Job: the magnet body of a spring-applied holding brake inside a motor. It houses the coil and springs and carries the rest of the brake. Zero is the pole face; plus is toward the rear bracket, whose seat is at 28.

- Bracket: 63 H7 recess, 1.5 deep; three M3 threads at radius 28 (30°, 150°, 270°).
- On the bracket: a plate, 48 across, reaches forward to 25.8; its three screw heads, 5.6 across at radius 20 (60°, 180°, 300°), reach 23.4.
- Coil former: 31.3 inside, 48.7 outside, 20.5 long, potted. Two leads leave forward at radius 29, 15°.
- Six springs, 4.6 across, at radius 28 from 0° on; 11 long when the armature stands 0.24 off.
- Three M3 screws from the front at radius 28 (90°, 210°, 330°).
- Shaft 15.4; surrounding bore 67.

The coil gives 350 ampere-turns at its weakest and must pull 120 N across 0.45 mm. Brake torque is 2 N m. 6000 a year.

The body is also the magnet's iron, so it must be soft, low-carbon steel. 11SMnPb30 is that and turns freely from a sawn slug; the groove, pockets and holes are milled, and zinc keeps rust off.

It is 65 across with a 17 bore. The coil groove, 31 to 49 and 21.5 deep, leaves an inner pole of 528 mm² and an outer one of about 1090 mm² after its holes and chamfer. With 350 ampere-turns across 0.45 mm they pull about 135 N on a plain disc, against 120.

Springs and screws share the outer pole at radius 28. The spring pockets are 10.76 deep, which makes the springs 11 long at the new gap. The mounting screws' heads are sunk 3.5.

The rear steps down to the 63 register. A recess there, 49 × 2.6, with three deeper pockets clears the bearing's plate and screws. The lead slot stops 1.5 short of the rim, so potting resin cannot run out.

The model, in OpenSCAD:

```openscad
// Brake body.

$fn = 192;
eps = 0.01;

LEAD = 0.5;  // lead-in chamfers
SLIP = 0.03;
M3 = 3;
M3_CLEAR = 3.4;
HUB_SCREW_R = 20;
RETAINER_ANGLE = 60;
BRAKE_D = 65;
BRAKE_L = 28;
BRAKE_BORE = 17;
BRAKE_R = 28;
GROOVE_IN = 31;
GROOVE_OUT = 49;
GROOVE_DEPTH = 21.5;
RECESS_D = 49;
RECESS_DEPTH = 2.6;
HEAD_POCKET_D = 7;
HEAD_POCKET_DEPTH = 5;
REGISTER_D = 63;
REGISTER_L = 9;
MOUNT_ANGLE = 30;
SPACER_ANGLE = 90;
WIRE_ANGLE = 15;
MOUNT_CBORE_D = 5.8;
MOUNT_CBORE_DEPTH = 3.5;
BRAKE_THREAD = 7.5;
WIRE_R = 29;
WIRE_SLOT_W = 4;
WIRE_SLOT_DEPTH = 10;
SPRINGS = 6;
SPRING_FITTED = 11;
SPRING_POCKET = 5;
BRAKE_GAP = 0.24;

BRAKE_OUTSIDE = [
    [BRAKE_D / 2 - LEAD, 0],
    [BRAKE_D / 2, LEAD],
    [BRAKE_D / 2, BRAKE_L - REGISTER_L - 2]
];
BRAKE_REGISTER = [
    [(REGISTER_D - SLIP) / 2, BRAKE_L - REGISTER_L],
    [(REGISTER_D - SLIP) / 2, BRAKE_L - LEAD],
    [(REGISTER_D - SLIP) / 2 - LEAD, BRAKE_L]
];

module annulus(outside, bore) {
    difference() {
        circle(d = outside);
        circle(d = bore);
    }
}

// Copies of the children, evenly spaced on a circle.
module polar(radius, count, start = 0) {
    for (i = [0 : count - 1])
        rotate(start + i * 360 / count)
            translate([radius, 0, 0])
                children();
}

// A hole up from the bottom face.
module pocket(d, depth) {
    translate([0, 0, -eps])
        cylinder(d = d, h = depth + eps);
}

// A hole down from the top face.
module top_pocket(d, depth) {
    translate([0, 0, BRAKE_L - depth])
        cylinder(d = d, h = depth + eps);
}

// From the coil's groove outward; it stays shut at its end, and so keeps the resin in.
module wire_slot() {
    rotate(WIRE_ANGLE)
        hull()
            for (r = [WIRE_R - 2 * WIRE_SLOT_W, WIRE_R])
                translate([r, 0])
                    circle(d = WIRE_SLOT_W);
}

module body() {
    difference() {
        rotate_extrude()
            polygon(concat(
                [[BRAKE_BORE / 2, 0]],
                BRAKE_OUTSIDE,
                BRAKE_REGISTER,
                [[BRAKE_BORE / 2, BRAKE_L]]
            ));

        top_pocket(RECESS_D, RECESS_DEPTH);
        polar(HUB_SCREW_R, 3, RETAINER_ANGLE)
            top_pocket(HEAD_POCKET_D, HEAD_POCKET_DEPTH);

        translate([0, 0, -eps])
            linear_extrude(GROOVE_DEPTH + eps)
                annulus(GROOVE_OUT, GROOVE_IN);
        translate([0, 0, -eps])
            linear_extrude(WIRE_SLOT_DEPTH + eps)
                wire_slot();

        polar(BRAKE_R, SPRINGS)
            pocket(SPRING_POCKET, SPRING_FITTED - BRAKE_GAP);
        polar(BRAKE_R, 3, MOUNT_ANGLE) {
            pocket(M3_CLEAR, BRAKE_L + eps);
            pocket(MOUNT_CBORE_D, MOUNT_CBORE_DEPTH);
        }
        polar(BRAKE_R, 3, SPACER_ANGLE)
            pocket(M3, BRAKE_THREAD);
    }
}

body();
```
